- End plate of a cable drum; keeps the wound tether in. Two per drum, 300 a year.
- Datum: drum axis.
- Tether: 6.5 mm thick; its coil is 250 mm outside, on a core of 120 mm.
- Outside, each plate lies on a 116 mm hub disc. At one end that disc has a 34 mm pilot; at the other it is a ring, and a 50 mm slip-ring flange with a 34.2 mm pilot sits inside it.
- Four M5 screws on a 50.9 mm radius, at 45°, pass through into tie rods.
- At one end only: two M3 screws at (0, ±22) for the slip ring, and an M5 screw at (27.5, 12) for the tether's clip.
- Beside the rim, the nearest passing part comes to 138 mm from the axis. Wet cable; light side pressure from the coil.

Beyond the hub discs the plate only guides the coil. Under them it is clamped between core and hub, and passes the drum's torque on by friction, which does not bend it. So a flat disc of 3 mm 5052 sheet is enough, laser-cut.

It is 270 mm across, which stands 10 mm above a full coil, more than one tether thickness, so a loose turn does not climb over.

Both ends get the same plate. The slip ring's and clip's holes are simply unused at the driven end, which saves a second part and a mix-up. The middle hole is 34.4 mm and fits either pilot; the screw holes are 5.5 and 3.4 mm.

Six 44 mm holes on a 97 mm radius take out weight. They lie between 75 and 119 mm from the axis, so the clamped zone under the core and the outer rim both stay whole. But the coil reaches from 60 to 125 mm, so its end turns rub across these holes, and the sharp edges that the laser leaves can cut the tether's jacket. So the edges of the six holes and of the rim are rounded to 0.5 mm after cutting, on both faces, as either may lie against the coil.

The model, in FreeCAD:

```python
"""Drum flange."""

import math

import FreeCAD as App
import Part
from FreeCAD import Vector

CLEAR = {1.6: 1.8, 2: 2.4, 2.5: 2.9, 3: 3.4, 4: 4.5, 5: 5.5, 6: 6.6, 8: 9}
PLAY = 0.1
FLANGE_D = 270
FLANGE_T = 3
ROD_R = 50.9
HUB_PILOT = (34, 28)
CLIP_AT = 27.5
CLIP_REACH = 12


def polar(r, degrees):
    return r * math.cos(math.radians(degrees)), r * math.sin(math.radians(degrees))


def circle_of(r, count, start=0):
    return [polar(r, start + 360 * k / count) for k in range(count)]


RODS = circle_of(ROD_R, 4, 45)
ROTOR_SCREWS = [(0, -22), (0, 22)]


def make_drum_flange():
    def holes(r, places):
        return [Part.makeCylinder(r, FLANGE_T + 2, Vector(x, y, -1)) for x, y in places]

    flange = Part.makeCylinder(FLANGE_D / 2, FLANGE_T)
    flange = flange.cut(
        holes(CLEAR[5] / 2, RODS + [(CLIP_AT, CLIP_REACH)])
        + holes(HUB_PILOT[0] / 2 + 2 * PLAY, [(0, 0)])
        + holes(CLEAR[3] / 2, ROTOR_SCREWS)
        + holes(22, circle_of(97, 6))
    )
    edges = [e for e in flange.Edges if isinstance(e.Curve, Part.Circle) and e.Curve.Radius > 20]
    return flange.makeFillet(0.5, edges)  # the rim and the six large holes, where the tether rubs


result = make_drum_flange()
Part.show(result)
```
